Two of these tie the base of a benchtop soldering machine together and carry its two table beds; we need 600 a year. Take the middle of the member's top face as datum. The side profiles' inner faces stand at x ±337, each with two M6 countersunk screws, 10 and 30 mm below the top. The beds lie on top, each held by two M5 screws from above, at x ±97.5 and ±177.5. Each bed presses down with up to 150 N, centred at x ±137.5. Sag at the middle must stay under 0.5 mm. An M4 earth screw enters the rear face at x 215, 20 mm down. Leads pass underneath, so stay within 45 mm of the beds, and within 20 mm front to back. Dry, indoor use.

The member is a short beam that also sets the width of the base. I use 40 × 15 mm flat bar in 6061-T6, sawn a little long, milled at both ends to 674 ± 0.1 mm, each end square within 0.02 mm over its height, and tapped in a jig; the other faces need no milling. The side profiles carry the bridge's uprights, whose dowelled tops stand 421 mm above this bar: an end 0.1 mm out of square over its 40 mm would lean an upright by about 1 mm there; 0.02 mm leans it by 0.2 mm.

Standing on edge, the bar has a second moment of 15 × 40³ / 12 = 80,000 mm⁴. With 150 N at each bed and the ends taken as hinged, it sags 0.27 mm. Away from the threads the bending stress is 150 × 199.5 / 4,000 = 7.5 MPa, so stiffness sets the height.

Two M6 threads in each end, 20 mm apart, stop the bar from turning and stiffen the joint. They are 13.5 mm deep. The four M5 threads lie on the centre line of the top, with 5 mm of metal to each side. The M4 earth thread is blind and ends inside the 15 mm width. Both members are alike, so either can take the earth lead.

CAD program (build123d, mm):

```python
"""Cross member."""

import math
from functools import cache
from build123d import *

X, Y, Z = Vector(1, 0, 0), Vector(0, 1, 0), Vector(0, 0, 1)
CUT = Mode.SUBTRACT
HANDS = {"left": -1, "right": 1}


def grid(xs, ys, zs):
    """Every point that the given values make; each may be one number or several."""
    xs, ys, zs = (v if isinstance(v, (list, tuple)) else [v] for v in (xs, ys, zs))
    return [Vector(x, y, z) for x in xs for y in ys for z in zs]


def both(half, middle=0):
    return [middle - half, middle + half]


PITCH = {3: 0.5, 4: 0.7, 5: 0.8, 6: 1.0, 8: 1.25}
TAP_DRILL = {3: 2.5, 4: 3.3, 5: 4.2, 6: 5.0, 8: 6.8}
WIDTH = 750
UPRIGHT_T = 30
BASE_HALF = WIDTH / 2 - UPRIGHT_T
SIDE_WEB = 8
CROSS_W = 15
CROSS_H = 40
CROSS_L, CROSS_SCREWS_Z = 2 * (BASE_HALF - SIDE_WEB), both(10, -CROSS_H / 2)
Y_APART = 275
BED_SCREWS_Y = both(40)
FRAME_EARTH = Vector(215, CROSS_W / 2, -CROSS_H / 2)


def block(xs, ys, zs, mode=Mode.ADD):
    """A box between its faces."""
    with Locations((min(xs), min(ys), min(zs))):
        Box(abs(xs[1] - xs[0]), abs(ys[1] - ys[0]), abs(zs[1] - zs[0]), align=Align.MIN, mode=mode)


def facing(points, way):
    """A place at each point, whose -z runs along way."""
    return [Plane(origin=p, z_dir=-Vector(way)).location for p in points]


def outline(corners, plane=Plane.XY):
    """A closed sketch through corners (u, v) or (u, v, radius)."""
    with BuildSketch(plane) as sketch:
        Polygon(*[c[:2] for c in corners], align=None)
        for radius in sorted({c[2] for c in corners if len(c) > 2}):
            at = [c[:2] for c in corners if c[2:] == (radius,)]
            fillet([v for v in sketch.vertices() if any(math.dist((v.X, v.Y), c) < 1e-4 for c in at)], radius)
    return sketch.sketch


def turned(corners, mode=Mode.ADD):
    """An outline of (radius, z), revolved about z."""
    revolve(outline(corners, Plane.XZ), Axis.Z, mode=mode)


@cache
def stepped(steps):
    with BuildPart() as tool:
        turned([(0, 0), *[(d / 2, -depth) for d, depth in steps], *([(0, -steps[-1][1])] if steps[-1][0] else [])])
    return tool.part


def holes(points, way, *steps):
    """Holes whose wall runs through steps of (diameter, depth)."""
    tool = stepped(steps)
    with Locations(*facing(points, way)):
        add(tool, mode=CUT)


def tap(points, way, m, grip):
    """Blind threads for screws that go grip deep, with the tap drill's run-on and point."""
    thread = math.ceil(2 * (grip + 1.5 * PITCH[m])) / 2
    core, pilot = TAP_DRILL[m], thread + 2 * PITCH[m]
    holes(points, way, (m, 0), (m, thread), (core, thread), (core, pilot), (0, pilot + 0.3 * core))


with BuildPart() as bar:
    block(both(CROSS_L / 2), both(CROSS_W / 2), (-CROSS_H, 0))
    for hand in HANDS.values():
        tap(grid(hand * CROSS_L / 2, 0, CROSS_SCREWS_Z), -hand * X, 6, 12)
        tap(grid([hand * Y_APART / 2 + v for v in BED_SCREWS_Y], 0, 0), -Z, 5, 8)
    tap([FRAME_EARTH], -Y, 4, 6.5)

result = bar.part
```
